- This part is the fixed centre on which a sprue picker's column turns by hand through 90°. It must also keep the column from lifting.
- Datum: the foot's top face, on the swivel axis.
- Foot: 60 mm pilot bore, 3 mm deep; four M8 threads at x ±29, y ±29.
- Turning ring around it: bore 122 mm up to z 7, then flaring outwards at 45°; 28 mm tall, with the column's flange on top.
- Lock: a brass shoe with a 90° cone, 3 mm at its tip, is driven radially inwards at z 12.5. It must key the ring when it points to +y and to +x, and pull the ring down.
- Tipping moment: about 300 N m. Greased, seldom moved.
- Yearly need: 300.

The ring's flare invites a matching dovetail: the pivot holds the ring down all round without any extra clamp plate. I turn it from C45, with neck, flare and pilot in one chucking so that they run true.

The neck is 121.4 mm, which leaves 0.3 mm a side. The flare leaves 0.1 mm of lift, enough for grease. At 24 mm tall the pivot stays 4 mm under the column's flange. A cup turned out of the top takes weight off and sinks the M8 heads onto a 7 mm floor.

Two 90° seats, 15 mm across at the rim, are countersunk at +y and +x. They lie at z 12.3, which is 0.2 mm under the shoe's axis, so the cone draws the ring down onto the foot as it goes home. A 3 mm pilot hole clears its tip. The steel is blackened, which adds next to nothing to the fits.

CAD program (build123d, mm):

```python
"""Swivel pivot."""

from build123d import *

PY = Vector(0, 1, 0)
PZ = Vector(0, 0, 1)
NZ = -PZ
SIDES = (-1, 1)
CUT = Mode.SUBTRACT
CLEARANCE = {3: 3.4, 4: 4.5, 5: 5.5, 6: 6.6, 8: 9, 10: 11}
PLAY = 0.05  # comes off shafts and spigots that slide or run
PIVOT_D = 122
PIVOT_H = 24
PIVOT_RIM = 142
PIVOT_CUP = (108, 124)
PIVOT_FLOOR = 7
PIVOT_HOLE = 48
PIVOT_PILOT = 60
DOVETAIL_Z, DOVETAIL_PLAY, NECK_PLAY = 7, 0.1, 0.3  # pivot and ring flare at 45 degrees from this height
PIVOT_SCREWS = [(sx * 29, sy * 29) for sx in SIDES for sy in SIDES]
SWIVEL = 90
LOCK_Z = 12.5
SHOE_TIP = 3
SHOE_SEAT, SHOE_PILOT, SHOE_DRAW = 15, 8, 0.2  # 90 degree seats in the pivot: diameter at its rim, depth of the pilot hole, drop under the shoe's axis
SHOE_SEATS = [(way * PIVOT_RIM / 2 + PZ * (LOCK_Z - SHOE_DRAW), -way) for way in (PY, PY.rotate(Axis.Z, -SWIVEL))]


def pose(at, z=PZ, x=None):
    """The place of a piece whose origin is at `at`, with its own z and x along the given ways."""
    return Location(Plane(origin=Vector(at), x_dir=x, z_dir=z))


def turned(profile, mode=Mode.ADD, place=Location()):
    """Revolves a profile of (diameter, z) about z."""
    add(place * Solid.revolve(Face(Wire.make_polygon([(d / 2, 0, z) for d, z in profile])), 360, Axis.Z), mode=mode)


def holes(d, places, way, depth):
    add([Solid.make_cylinder(d / 2, depth, Plane(Vector(at), z_dir=way)) for at in places], mode=CUT)


def seat(d, at, way, depth, lead=0.5):
    """A bored or reamed hole with a lead-in."""
    turned([(0, 0), (d + 2 * lead, 0), (d, lead), (d, depth), (0, depth)], CUT, pose(at, way))


neck, flare = PIVOT_D - 2 * NECK_PLAY, DOVETAIL_Z + DOVETAIL_PLAY
with BuildPart() as pivot:
    turned([(PIVOT_HOLE, -2.5), (PIVOT_PILOT - 1, -2.5), (PIVOT_PILOT - PLAY, -2), (PIVOT_PILOT - PLAY, 0), (neck - 2, 0), (neck, 1), (neck, flare - NECK_PLAY),
            (PIVOT_RIM, flare + (PIVOT_RIM - PIVOT_D) / 2), (PIVOT_RIM, PIVOT_H), (PIVOT_CUP[1], PIVOT_H), (PIVOT_CUP[0], PIVOT_FLOOR), (PIVOT_HOLE, PIVOT_FLOOR)])
    holes(CLEARANCE[8], [(x, y, PIVOT_FLOOR) for x, y in PIVOT_SCREWS], NZ, PIVOT_FLOOR)
    for at, way in SHOE_SEATS:
        seat(SHOE_TIP, at, way, SHOE_PILOT, (SHOE_SEAT - SHOE_TIP) / 2)

result = pivot.part
```
